This piece covers the raised rear of a dispenser cabinet, under the tower. Take x from the centreline, y from the cabinet's front, and depths from the cap's top face.

Side walls, inner faces at x = ±176.8, take 4 mm rivets at y = 437 and 593, 12 deep. In front, a lift-off lid and its magnets end at y = 409, and the lid must slide down past the cap. A partition fills y = 411.5 to 413.4 from 1.7 deep downwards. At the rear, back panel and hatch cover end at y = 621.2; water must not run in behind them.

The tower's 95 mm square flange stands on top at y = 470, with M6 screws at ±38 both ways into a support directly below, which carries the tower's 53 Nm. Hose and wires pass through its centre, in a bushing whose 31.6 mm rim hangs 1.5 below the flange. We build 1,500 a year.

The support below takes the tower's moment, so the cap is only clamped between flange and support and can be 1.21 mm 304. It is laser cut and folded three times.

The front edge is cut at y = 409, flush with the magnets, so the lid has nothing to catch on. The 22 mm side flanges start at y = 414.5, 1.1 mm behind the partition, and take the rivets. At the rear a 9 mm lip turns down with its inner face 0.3 mm behind the hatch cover, so water drips off outside the joint.

From y = 616.7 back, sheet and lip are 356 mm wide, like the back panel. The side walls end at y = 616.4 and the back panel begins at y = 618.8, so a cap that stopped at x = ±174.4 all the way would leave a hole of 2.4 by 3.6 mm at each rear corner. The groove along each side flange would drain into it, behind the panel that carries the mains parts. The side flanges end at y = 615.2, which leaves a bend relief of 1.5 mm in front of the widened sheet.

Below each widened corner, a slot 2.4 mm wide is open in the cabinet's side down to 26 deep, where the side wall's rear flange, which takes the back panel, begins. The side walls' designer is asked to run these flanges up to 1.5 deep, 0.3 mm under the widened sheet, to close the slots. Until that is done, the slots still let water in behind the panel that carries the mains parts. Groove, relief and the 0.3 mm joints in front of and under the widened sheet are filled with silicone once the cap is riveted.

The screw holes are 8 mm for M6, because the support's bends and the cap's own lie between the parts that must line up. The centre hole is 38.1 mm and clears the bushing's rim.

The part in OpenSCAD (millimetres):

```openscad
// Cap.

$fn = 96;
eps = 0.01;

BOTH = [-1, 1];
T = 1.21;
RIVET_HOLE = 4.1;
LOOSE = 8;  // M6 clearance holes where bends or welds lie between the holes of a pattern
W = 356;
D = 620;
H = 280;
INNER = W / 2 - T;  // inner face of the sides
STEP = 410;  // where the raised rear begins
LAP = 22;  // flanges
CAP_LIP = 9;  // the cap's rear edge laps over back panel and rear cover
RELIEF = 1.5;  // between side flanges and widened rear, filled with silicone once the cap is riveted
BACK = D - T;  // inner face of the back panel
CAP_RIVETS = [for (y = [STEP + 27, D - 27]) [y, H - 12]];
LID_REAR = STEP - 1;
PARTITION_Y = STEP + 1.5;
TOWER_Y = 470;
TUBE_W = 38.1;
TOWER_SCREWS = [for (s = BOTH, k = BOTH) [s * 38, k * 38]];

half = INNER - 2 * T;
lip = D + 2 * T + 0.3;
wide = BACK - 2 * T + 0.3;  // from here back, behind the side walls, the cap is as wide as the back panel
rear = wide - RELIEF;  // end of the side flanges
front = LID_REAR;  // its front edge is flush with the catches, so the lid slides down past them
end = lip - 2 * T;

// A square bend of inside radius t with its leg. From the middle of the outside corner, the sheet runs along +x and the leg down.
module flange(width, reach, t = T) {
    centre = [2 * t, -2 * t];
    step = 360 / $fn;
    rotate([90, 0, 0])
        linear_extrude(width, center = true)
            polygon(concat(
                [[2 * t + eps, 0]],
                [for (a = [90 : step : 180]) centre + 2 * t * [cos(a), sin(a)]],
                [[0, -reach], [t, -reach]],
                [for (a = [180 : -step : 90]) centre + t * [cos(a), sin(a)]],
                [[2 * t + eps, -t]]
            ));
}

module cap() {
    difference() {
        translate([-half, front, -T])
            cube([2 * half, end - front, T]);
        for (p = TOWER_SCREWS)
            translate([p[0], TOWER_Y + p[1], -T - eps])
                cylinder(d = LOOSE, h = T + 2 * eps);
        translate([0, TOWER_Y, -T - eps])
            cylinder(d = TUBE_W, h = T + 2 * eps);
    }
    for (m = [0, 1])
        mirror([m, 0, 0])
            translate([-INNER, (PARTITION_Y + 3 + rear) / 2, 0])
                flange(rear - PARTITION_Y - 3, LAP);
    translate([-W / 2, wide, -T])
        cube([W, end - wide, T]);
    translate([0, lip, 0])
        rotate([0, 0, -90])
            flange(W, CAP_LIP);
}

module rivets() {
    for (p = CAP_RIVETS)
        translate([0, p[0], p[1] - H])
            rotate([0, 90, 0])
                cylinder(d = RIVET_HOLE, h = W, center = true);
}

difference() {
    cap();
    rivets();
}
```
